Toy wheels that a child plugs on and pulls off need an end piece at both ends of each steel axle, four a car or 400,000 a year. Measured outward from the piece's inner face, a knurled 3 mm axle end reaches 8.5 mm in; at three places a stop stands 0.2 mm behind the face; at the fourth a coil spring 7.4 mm across presses on it, inside a tube with an 8.1 mm bore that surrounds the first 1.9 mm; and on the front axle a half-round seat of 10.1 mm bears from 3.8 to 5 mm. The wheel's socket starts at 5.7 mm: 9.76 mm round for 5.8 mm, with two 0.1 mm catches 2.9 to 3.25 mm inside its mouth, then a hexagonal hole 7.2 mm across flats and 7.2 mm deep. Each wheel brings 50 N at 20.2 mm and up to 50 N mm of torque.

Journal, wheel seat and key in one small piece suit a moulding, and acetal runs against ABS with little wear. The mould parts at the shoulder, and two splits form the journal with its groove.

The first 2.1 mm is a neck of 8 mm, which turns inside the tube. The journal is 9.8 mm across, so it runs in the seat and also fills the wheel's socket. A ramped groove takes the catches.

A wheel held only on the round 5.8 mm would cock, as its load acts well outside. The hexagon, 7.1 mm across flats and 7 mm long, therefore reaches to 18.5 mm, within 2 mm of the load's line, and drives the wheel too.

The axle's bore is blind at 8.5 mm, which stops the axle. A second hole from the outer end cores the hexagon and leaves a 1.5 mm floor between them.

The part in build123d (millimetres):

```python
"""Axle stub."""

from math import radians, tan
from build123d import *

WALL = 1.5
DRAFT = 0.5
PIN_SLOPE = tan(radians(0.8))  # draft of bosses, tubes and core pins
STUD_D = 9.8
SOCKET_DEEP = 5.8  # the round part of each stub goes in so far
KEY_AF = 7.1  # hexagon on each axle stub, which drives the wheel and steadies it under the tyre
KEY_LONG = 7
CATCH = (0.1, 2.9, 3.25)  # two in each socket click into the stub's groove: height, crest from and to
CATCH_RAMP = 3  # both ramps rise 1 in 3, so that a wheel goes on and off at about 40 N
WHEEL_Y = 32.2
AXLE_D = 3
AXLE_L = 70  # both ends stop on the floors of the stubs' bores, which sets the span
AXLE_BODY = (3.5, -23.5, 25)  # the driven axle is thicker between its stubs, so that what is fitted on it there passes the knurled ends: diameter, from, to; the hole in the hexagon is as wide at its floor
KNURL_GRIP = 0.06  # the knurls' crests, 0.15 over the shaft, are drawn at its size
STUB_Y = 26.5
STUB_NECK = (8, 2.1)  # diameter, length
STUB_END = WHEEL_Y + SOCKET_DEEP


def figure(points, plane=Plane.XY):
    with BuildSketch(plane) as outline:
        with BuildLine():
            Polyline(*points, close=True)
        make_face()
    return outline.sketch


def post(radius, height):
    """A drafted round boss or core pin on z = 0, with that radius at its tip; it hangs down if height is negative."""
    return Solid.make_cone(radius + abs(height) * PIN_SLOPE, radius, abs(height), Plane((0, 0, 0), z_dir=(0, 0, height)))


def drafted(outline, height, angle=DRAFT):
    """A prism that narrows from its outline; downward if height is negative."""
    face = outline.face()
    return Solid.extrude_taper(face if face.normal_at().Z * height > 0 else -face, (0, 0, height), angle)


def catch(play):
    """Section of a ramped ridge on the wall of a wheel's socket, or with play its groove in a stub."""
    high, start, end = CATCH
    crest, back, run = STUD_D / 2 - high, STUD_D / 2 + 0.15, (high + 0.15) * CATCH_RAMP
    return figure([(back, start - run - play), (crest, start - play), (crest, end + play), (back, end + run + play)], Plane.XZ)


def key(play, z):
    """The hexagon of an axle stub, or with play its room in the rim."""
    with BuildSketch(Plane.XY.offset(z)) as outline:
        RegularPolygon((KEY_AF + play) / 2, 6, major_radius=False)
    return drafted(outline.sketch, KEY_LONG + 2 * play)


top, floor, bore, neck = STUB_END - STUB_Y, AXLE_L / 2 - STUB_Y, (AXLE_D - KNURL_GRIP) / 2, STUB_NECK[0] / 2
tip = top + KEY_LONG
with BuildPart() as part:
    revolve(figure([(0, top), (0, 0), (neck - 0.3, 0), (neck, 0.3), (neck, STUB_NECK[1]), (STUD_D / 2, STUB_NECK[1]), (STUD_D / 2, top - 0.3), (STUD_D / 2 - 0.3, top)], Plane.XZ), Axis.Z)
    revolve(Pos(0, 0, WHEEL_Y - STUB_Y) * catch(0.05), Axis.Z, mode=Mode.SUBTRACT)
    add(key(0, top))
    chamfer(part.edges().group_by(Axis.Z)[-1], 0.5)
    revolve(figure([(0, 0), (bore + 0.3, 0), (bore, 0.4), (bore, floor), (0, floor)], Plane.XZ), Axis.Z, mode=Mode.SUBTRACT)
    with Locations((0, 0, tip)):
        add(post(AXLE_BODY[0] / 2, floor + WALL - tip), mode=Mode.SUBTRACT)

result = part.part
```
